Loose leads pass close to the holding brake in a servo motor, and they must never reach its spinning armature. Design a guard for that.

Take the rear face of the brake's 70 mm flange as zero, and count backward:
- 0 to 12.6 mm: the brake's fixed steel body, 63 mm in diameter.
- 12.8 to 19.8 mm: the armature, 61 mm in diameter, at up to 6000 rpm. A magnetic field pulls it across the 0.2 mm gap.
- From 25.8 mm: the stator's winding.
- Leads and a plug lie outside a diameter of 67 mm.

A fitter measures the gap with a feeler gauge on the finished rotor, and only then fits the guard, from behind. It carries no load but the leads' touch. The inside of the motor is dry and warm. 3,000 a year.

A plain sleeve does it, slid over the brake's body and glued there once the gap has been measured.

It is 22 mm long: 12.6 mm sit on the body, and the rest covers the gap and the armature and ends 2.2 mm beyond it. That leaves 3.8 mm to the winding.

The bore is 63.1 mm, which gives the glue 0.05 mm all round and clears the armature by 1.05 mm. The outside is 66 mm, 0.5 mm inside the leads' and plug's space, so the wall is 1.45 mm.

The material must not be magnetic. A steel sleeve would bridge the body and the armature and draw off part of the field that works the brake. I turn it from 6061-T6 tube, so little metal is cut away. The edges are broken by 0.3 mm to spare the leads' insulation.

The model, in build123d:

```python
"""Brake guard."""

from build123d import *

BRAKE_D = 63
GUARD_BORE, GUARD_D, GUARD_L, GUARD_EDGE = BRAKE_D + 0.1, 66, 22, 0.3  # it keeps the brake's leads off the armature


def section(points, rounds=(), radius=1.0):
    """Half a section through a round piece, from (diameter, z) corners; those numbered in rounds are filleted."""
    corners = [(d / 2, z) for d, z in points]
    with BuildSketch() as sketch:
        Polygon(*corners, align=None)
        if rounds:
            fillet([sketch.vertices().sort_by_distance((*corners[k], 0))[0] for k in rounds], radius)
    return Plane.XZ * sketch.sketch


def ring(bore, outside, z0, z1, edge=0.0):
    """The section of a plain ring, with its edges broken if asked."""
    if not edge:
        return section([(bore, z0), (outside, z0), (outside, z1), (bore, z1)])
    return section([(bore + 2 * edge, z0), (outside - 2 * edge, z0), (outside, z0 + edge), (outside, z1 - edge),
                    (outside - 2 * edge, z1), (bore + 2 * edge, z1), (bore, z1 - edge), (bore, z0 + edge)])


with BuildPart() as guard:
    revolve(ring(GUARD_BORE, GUARD_D, 0, GUARD_L, GUARD_EDGE), Axis.Z)

result = guard.part
```
